Design the frame of a robot's book gripper, five a year. It hangs on the tilt axis, which is the datum: y runs forward, x across. There a 16 mm servo horn, 1.5 mm left of the middle, drives it by two screws at 6 mm radius, and a 6 mm pin entering from the right supports it; the fork leaves 6.5 mm of width and an 11 mm radius behind the axis. Tilt torque reaches 0.2 N·m. Shoulder screws of 3 mm diameter pivot a geared lever at (13.75, 30) and links at (±5.5, 51); their lengths suit 8 mm of thickness. The grip servo's output is at (−13.75, 30), its 22.8 × 12.2 mm case reaching from x = −19.9 to 3, with screws 27.8 mm apart. The fingers' play at the pads depends on these pivots.

Play at the pivots grows toward the fingertips, so I print the pivot holes upright in solid PLA and ream them to 3.03 mm for the 3 mm shoulders. A 0.3 mm lead-in helps the screws enter.

The plate is 8 mm thick, as the shoulders need. It is 52 mm wide round the servo's window, which leaves about 4.5 mm ahead of and behind it, and narrows to 20 mm at the link pivots. The servo's ears lie against the underside.

A tongue, 6 mm thick and of 9 mm radius, stands on edge at the plate's rear end and turns in the fork. One 6.5 mm hole takes the pin and gives access to the horn's centre screw. The tongue has a flat heel, so that it and the plate share the print bed, and the layers run along the bending load. Where it meets the plate it is 7 mm high: 0.2 N·m over 6 × 7² / 6 mm³ is about 4 MPa.

CAD program (build123d, mm):

```python
"""Gripper frame. The tilt axis runs along x at y = 0, z = 9; z = 0 is the plate's underside."""

import math
from types import SimpleNamespace
from build123d import *

SLIP = 0.25  # a side, round a bought part in a printed pocket
SMALL_PILOT = 1.7
MICRO = SimpleNamespace(
    length=22.8, width=12.2, axis=6.1, up=6.8, down=15.9, ears=32.3, ear_t=2.5, ear_corner=1, hole=2.3, hole_x=27.8, hole_y=(0,),
    collar=11.6, collar_h=4, cap=5.6, spline=4.8, teeth=21, spline_h=3, screw=2, lead=3.6, boot=0,
    horn=16, horn_t=1.5, horn_top=15, horn_r=6, horn_holes=2, horn_turn=0, access=4.6)
WRIST_W = 28
CHEEK_PIN_D = 6
TONGUE_Y = -WRIST_W / 2 - MICRO.ear_t + MICRO.horn_top  # the tongue's face on the tilt horn
FRAME_T, TONGUE_R, TONGUE_T, TONGUE_END = 8, 9, 6, 17
FRAME_OUTLINE = [(8, 14.5), (26, 21), (26, 39), (10, 45), (10, 56)]  # half of it
GEAR_Y = 30
MODULE = 1.25
TEETH = 22
GEAR_X = MODULE * TEETH / 2
PIVOT_L = 16
PIVOT_HOLE, PIVOT_LEAD_IN = 3.03, 0.3  # reamed
IDLER_X, IDLER_AHEAD = 5.5, 21
BELOW = (Align.CENTER, Align.CENTER, Align.MAX)


def both_sides(half):
    return [*half, *[(-x, y) for x, y in reversed(half)]]


def polar(r, degrees):
    return r * math.cos(math.radians(degrees)), r * math.sin(math.radians(degrees))


def circles(spots, d):
    with BuildSketch() as holes:
        with Locations(*spots):
            Circle(d / 2)
    return holes.sketch


def servo_middle(servo):
    return servo.axis - servo.length / 2


def ear_holes(servo):
    return [(servo_middle(servo) + s * servo.hole_x / 2, y) for s in (-1, 1) for y in servo.hole_y]


def horn_holes(servo):
    return [polar(servo.horn_r, servo.horn_turn + k * 360 / servo.horn_holes) for k in range(servo.horn_holes)]


def servo_window(servo, length=None, notch=0):
    """The opening for a servo's case, or for its ears, about the output's axis; the notch lets the lead pass."""
    with BuildSketch() as window:
        with Locations((servo_middle(servo), 0)):
            Rectangle((length or servo.length) + 2 * SLIP, servo.width + 2 * SLIP)
        if notch:
            with Locations((servo.axis, 0)):
                Rectangle(2 * notch, servo.lead)
    return window.sketch


GRIP_SERVO = Pos(-GEAR_X, GEAR_Y, -MICRO.ear_t) * Rot(0, 0, 180)
FRAME_PIVOTS = [(GEAR_X, GEAR_Y), (-IDLER_X, GEAR_Y + IDLER_AHEAD), (IDLER_X, GEAR_Y + IDLER_AHEAD)]


def pivot_holes(spots, top):
    """Holes for the shoulder screws, with a lead-in on the side that they come from."""
    with BuildPart() as holes:
        with Locations(*[(x, y, top) for x, y in spots]):
            Cylinder(PIVOT_HOLE / 2, PIVOT_L, align=BELOW)
            Cone(PIVOT_HOLE / 2, PIVOT_HOLE / 2 + PIVOT_LEAD_IN, PIVOT_LEAD_IN, align=BELOW)
    return holes.part


tongue = Plane.YZ.offset(TONGUE_Y)
with BuildPart() as plate:
    with BuildSketch() as outline:
        Polygon(*both_sides(FRAME_OUTLINE), align=None)
        fillet(outline.vertices(), 4)
    extrude(amount=FRAME_T)
    add(pivot_holes(FRAME_PIVOTS, FRAME_T), mode=Mode.SUBTRACT)
    with BuildSketch(tongue):  # the tongue that turns in the wrist's fork, with a flat heel for printing
        heel = TONGUE_R * math.tan(math.radians(22.5))
        x, z = polar(TONGUE_R, 45)
        with BuildLine():
            ThreePointArc((x, TONGUE_R + z), (-x, TONGUE_R + z), (-x, TONGUE_R - z))
            Polyline((-x, TONGUE_R - z), (-heel, 0), (TONGUE_END, 0), (TONGUE_END, FRAME_T / 2), (TONGUE_END - 2.5, FRAME_T - 1), (x, TONGUE_R + z))
        make_face()
    extrude(amount=TONGUE_T)
    extrude(tongue * circles([(0, TONGUE_R)], CHEEK_PIN_D + 2 * SLIP), amount=TONGUE_T, mode=Mode.SUBTRACT)
    extrude(tongue * circles([(y, TONGUE_R + z) for y, z in horn_holes(MICRO)], SMALL_PILOT), amount=TONGUE_T, mode=Mode.SUBTRACT)
    extrude(GRIP_SERVO * servo_window(MICRO), amount=MICRO.ear_t + FRAME_T, mode=Mode.SUBTRACT)
    extrude(GRIP_SERVO * circles(ear_holes(MICRO), SMALL_PILOT), amount=MICRO.ear_t + FRAME_T, mode=Mode.SUBTRACT)

result = plate.part
```
